Oil samples are drawn from an outdoor transformer through a small valve low on its front wall, and this part joins the valve to the wall. The wall is 8 mm mild steel, with a 16 mm hole centred 46 mm above the tank's inner floor. The valve has an M20 x 1.5 male thread 16 mm long under a 27 mm hexagon, and seals on a flat copper ring, 26 mm outside and 1.5 mm thick. The joint must stay oil-tight for decades at up to 50 kPa and 100 C, in rain, and survive the valve being changed with a spanner. We need 200 a year.

An 8 mm wall is too thin for a 16 mm thread, so the thread gets a boss of its own, welded on outside. Mild steel welds readily to the wall.

It is a plain ring, turned from bar: 45 across, 22 high, tapped M20 x 1.5 right through. With the copper ring in place the valve's thread enters 14.5, so 7.5 remains behind it and the hexagon always seats first. The front face is flat to 43 across, which carries the whole 26 mm sealing ring.

The wall round the thread is 12.5 thick. That keeps the weld at the rim away from the thread and takes the spanner's torque. The outer edges have 1 mm chamfers and the thread's mouths 0.5. Thread and sealing face are masked when the tank is painted.

CAD program (OpenSCAD, mm):

```openscad
// Sampling socket.

$fn = 96;

EDGE = 1;
SAMPLE_D = 45;
SAMPLE_H = 22;
PORT_THREAD = 20;

d = SAMPLE_D;
bore = PORT_THREAD;
h = SAMPLE_H;
edge = EDGE;
bore_edge = EDGE / 2;

// Half section of the ring, chamfered at the rim and at the bore
rotate_extrude()
    polygon([
        [bore / 2 + bore_edge, 0],
        [d / 2 - edge, 0],
        [d / 2, edge],
        [d / 2, h - edge],
        [d / 2 - edge, h],
        [bore / 2 + bore_edge, h],
        [bore / 2, h - bore_edge],
        [bore / 2, bore_edge]
    ]);
```
